Inside the sheet hood of a washing head lies a gear motor that drives a brush. This part holds the motor by its front face.

Datum: the hood's inner surface, at the motor's front face.

- The motor's axis runs parallel to the hood, 31.5 mm above it.
- Front face: boss 32 mm in diameter and 4 mm high, four M5 threads 10 mm deep on a 44 mm circle, at 45° to the hood.
- The motor body is 56 mm in diameter and extends 175 mm behind its face. A 25 mm shaft coupling turns in front.
- Motor mass 1.8 kg, centre about 80 mm behind the face. The hood stands upright, so the weight acts along its surface, across the motor's axis.
- Peak torque 6 N m.
- The hood is 1.5 mm sheet and is screwed from outside.
- Spray and detergent. 50 a year.

An angle with one bend joins a face to a surface at right angles to it. I cut it from 3 mm 5052, bend it and anodise it.

The foot points away from the motor, under the coupling. Under the motor only 31.5 − 28 = 3.5 mm is free, too little for a 3 mm foot with nuts on it. In front, the coupling leaves 19 mm.

The foot is 48 mm long and takes four M4 clinch nuts, 20 × 28 mm apart, because the hood is screwed from outside. Peak torque loads the pairs with 6,000 / 28 = 214 N.

The upright has a 32.3 mm hole that centres the boss, and four 5.5 mm holes. It is 52 mm wide, narrower than the motor. The motor's weight twists it with 18 N × 80 mm = 1.4 N m, about 9 MPa.

The part in CadQuery (millimetres):

```python
"""Motor bracket."""

import cadquery as cq

CLEAR = {3: 3.4, 4: 4.5, 5: 5.5, 6: 6.6, 8: 9, 12: 13}
CLINCH_HOLE = {4: 5.4, 6: 8.7}
BEND_R = 4
HOOD_T = 1.5
BRUSH_MOTOR_Y = 33
MOTOR_BRACKET_T, MOTOR_BRACKET_W, MOTOR_FOOT, MOTOR_FOOT_BOLTS, MOTOR_FOOT_X = 3, 52, 48, (20, 28), -30

PLANETARY_GEAR_MOTOR_BOSS = 32  # centring boss diameter
PLANETARY_GEAR_MOTOR_PCD = 44  # bolt circle

axis = BRUSH_MOTOR_Y - HOOD_T
height = axis + MOTOR_BRACKET_W / 2
face = cq.Workplane("YZ", origin=(0, 0, axis))
foot = cq.Workplane("XY", origin=(MOTOR_FOOT_X, 0, MOTOR_BRACKET_T))

bracket = (
    cq.Workplane("XZ")
    .polyline([
        (-MOTOR_FOOT, 0),
        (0, 0),
        (0, height),
        (-MOTOR_BRACKET_T, height),
        (-MOTOR_BRACKET_T, MOTOR_BRACKET_T),
        (-MOTOR_FOOT, MOTOR_BRACKET_T),
    ])
    .close()
    .extrude(MOTOR_BRACKET_W / 2, both=True)
    .edges(cq.selectors.NearestToPointSelector((-MOTOR_BRACKET_T, 0, MOTOR_BRACKET_T)))
    .fillet(BEND_R)
    .edges("|Y and >X and <Z")
    .fillet(BEND_R + MOTOR_BRACKET_T)
)
bracket = (
    bracket.copyWorkplane(face)
    .pushPoints([(0, 0)])
    .hole(PLANETARY_GEAR_MOTOR_BOSS + 0.3)
    .copyWorkplane(face)
    .polarArray(PLANETARY_GEAR_MOTOR_PCD / 2, 45, 360, 4)
    .hole(CLEAR[5])
    .copyWorkplane(foot)
    .rarray(*MOTOR_FOOT_BOLTS, 2, 2)
    .hole(CLINCH_HOLE[4])
)

result = bracket
```
